Connects the turning half of a drone's outer-rotor motor to its bearings. All heights are from the lower bearing's underside.

- Two 6001 bearings (12 x 28 x 8 mm) sit at 0 to 8 and 23 to 31 mm, with a spacer between their inner rings.
- Below them, an M5 x 10 screw with a 1.2 mm washer must clamp both inner rings and the spacer.
- The bearing housing, 36 mm outside, ends at 31 mm.
- The motor's bell has a 3 mm roof whose underside lies at 40 mm, with a 12 mm hole.
- The propeller hub, 5 mm thick with a 12.1 mm bore, lies on the roof. Four M4 x 12 screws on a 31 mm circle pass hub and roof and end in this part.
- Lift pulls up with 260 N at peak. 11 N m passes from bell to hub. Speed is up to 4,500 rpm.
- Hosed down daily. 2,400 a year.

Torque goes from bell to hub directly, so the slim part of the shaft sees only lift and side loads. What matters is that seat, flange and pilot run true. Turning from bar in two chuckings gives that, and 420 stainless stands the washing.

The 12 mm seat starts 0.2 mm above the lower bearing's underside, so the washer presses on the ring and not on the shaft. A 16 mm shoulder at 31 mm is the other jaw: between them the inner rings and spacer are clamped. The M5 thread is 11 mm deep, and 260 N on it is about 18 MPa.

The flange, 40 mm across, lies from 36 to 40 mm, which clears the housing by 5 mm. It is 4 mm thick because the M4 screws have just 4 mm left after hub and roof. At peak torque each holds 11 / 0.0155 / 4 = 177 N.

Above it a pilot of 11.97 mm, 7 mm high, centres both bell and hub.

CAD program (CadQuery, mm):

```python
"""Rotor shaft. The hub's screws clamp the bell on its flange. The lower bearing's underside lies at z = 51"""

import math
import cadquery as cq

PITCH = {3: 0.5, 4: 0.7, 5: 0.8, 6: 1}
RUN_OUT = 2  # plain hole under a blind thread
COLUMN_TOP = 82
BEARING = (12, 28, 8)
BEARING_Z = (51, 74)
BELL_TOP = 94
BELL_ROOF = 3
SHAFT_FLANGE = (40, 4)
SHAFT_TOP = 98
SHAFT_THREAD = 11
SHAFT_PILOT = 11.97
HUB_PCD = 31


def tan(angle):
    return math.tan(math.radians(angle))


def turned(profile):
    """A round body from its (radius, length) outline."""
    return cq.Workplane("XZ").polyline(profile).close().revolve(360, (0, 0, 0), (0, 1, 0))


def tapped(z, size, depth):
    """Blind thread with its run-out, upward from z."""
    core = (size - PITCH[size]) / 2
    end = z + depth + RUN_OUT
    return turned([(0, z), (size / 2, z), (size / 2, z + depth), (core, z + depth), (core, end), (0, end + core / tan(59))])


SHAFT_R = BEARING[0] / 2
ROOF_Z = BELL_TOP - BELL_ROOF
SHAFT_PROFILE = [(0, BEARING_Z[0] + 0.2), (SHAFT_R - 0.5, BEARING_Z[0] + 0.2), (SHAFT_R, BEARING_Z[0] + 0.7), (SHAFT_R, COLUMN_TOP), (8, COLUMN_TOP), (8, ROOF_Z - SHAFT_FLANGE[1]),
                 (SHAFT_FLANGE[0] / 2, ROOF_Z - SHAFT_FLANGE[1]), (SHAFT_FLANGE[0] / 2, ROOF_Z), (SHAFT_PILOT / 2, ROOF_Z), (SHAFT_PILOT / 2, SHAFT_TOP - 0.7), (SHAFT_R - 0.7, SHAFT_TOP), (0, SHAFT_TOP)]

hub_holes = (
    cq.Workplane("XY", origin=(0, 0, ROOF_Z))
    .polarArray(HUB_PCD / 2, 45, 360, 4)
    .circle(4 / 2)
    .extrude(-SHAFT_FLANGE[1])
)

result = (
    turned(SHAFT_PROFILE)
    .cut(tapped(SHAFT_PROFILE[0][1], 5, SHAFT_THREAD))
    .cut(hub_holes)
)
```
